The last joint of a camera robot is a small servo that pans the camera. A bearing block ahead of it should take the camera's tilting load off the servo's own output. Two identical parts, one on each side, must tie block to servo.

Datum: the pan axis at the servo's front face, x forwards, y along the servo's long side.

- Servo flank: x = −44 to 0, y = −13.75 to 44.75; M2.5 threads, 5 mm deep, at x = −14 and −30, y = −3 and 36.
- Block flank: x = 10 to 35, y = ±18; M2.5 threads, 5 mm deep, at x = 14 and 31, y = ±14.
- Both flanks are flush, 33.5 mm apart across the joint.
- A bracket ends at x = −44.
- If the camera is blocked, it pushes with 51 N, 110 mm ahead of the datum, from any side.
- Weight at the wrist counts. 200 a year.

Flush flanks allow a flat plate with no bends. The blocked camera gives 51 × 0.11 = 5.6 N m. From one side the pair acts as a couple, 5.6 / 0.0354 = 158 N in each plate; from the other each plate bends on edge, at under 3 MPa between servo and block. Strength is no issue, so the sheet can be thin.

I choose 1.9 mm 5052-H32, laser cut, then tumbled to take off the edges. An M2.5 × 6 screw then has 4.1 mm in the 5 mm threads and doesn't bottom.

The outline covers the servo's flank from x = −43, 1 mm clear of the bracket, and ends flush with the block at x = 35. Between them one edge slopes from the servo's far end to the block's corner, which drops metal that carries little. Corners are rounded to 2 mm. Eight 2.9 mm holes match the threads; two 2 mm holes lie between servo and block. The plate is flat and plain, so it fits either side.

CAD program (FreeCAD, mm):

```python
"""Pan side plate. Here x counts from 98 mm behind the brief's datum, so the servo's front face is at x = PAN_FACE."""

import FreeCAD as App
import Part
from FreeCAD import Vector

GAUGE_14 = 1.9
SERVO_L = 58.5
SERVO_H = 44
SERVO_NOSE = 13.75
SERVO_SIDE_Y = (-3, 36)
SERVO_SIDE_Z = (-14, -30)
YOKE_L = 54
PAN_FACE = YOKE_L + SERVO_H
PAN_BLOCK_W = 36
PAN_BLOCK_FROM = 108
PAN_BLOCK_L = 25
PAN_SCREW = 14
CLEARANCE = {2.5: 2.9, 3: 3.4, 4: 4.5, 5: 5.5, 6: 6.6, 8: 9, 10: 11}
BOTH = (-1, 1)


def drill(part, places, d):
    """Cuts like holes right through the plate."""
    return part.cut([Part.makeCylinder(d / 2, GAUGE_14 + 2, Vector(x, y, -1)) for x, y in places])


PAN_BLOCK_SCREWS = [(x, s * PAN_SCREW) for x in (PAN_BLOCK_FROM + 4, PAN_BLOCK_FROM + PAN_BLOCK_L - 4) for s in BOTH]
PAN_SIDE_SCREWS = [(PAN_FACE + z, y) for z in SERVO_SIDE_Z for y in SERVO_SIDE_Y] + PAN_BLOCK_SCREWS

top, end, far, half = YOKE_L + 1, PAN_BLOCK_FROM + PAN_BLOCK_L, SERVO_L - SERVO_NOSE, PAN_BLOCK_W / 2
corners = [(top, -half), (end, -half), (end, half), (PAN_FACE, far), (top, far)]
outline = Part.makePolygon([Vector(x, y, 0) for x, y in corners + corners[:1]])
plate = Part.Face(outline).extrude(Vector(0, 0, GAUGE_14))
plate = plate.makeFillet(2, [e for e in plate.Edges if abs(e.CenterOfMass.z - GAUGE_14 / 2) < 1e-6])
plate = drill(plate, PAN_SIDE_SCREWS, CLEARANCE[2.5])
plate = drill(plate, [(PAN_BLOCK_FROM - 4, s * PAN_SCREW) for s in BOTH], 2)

result = plate
Part.show(result)
```
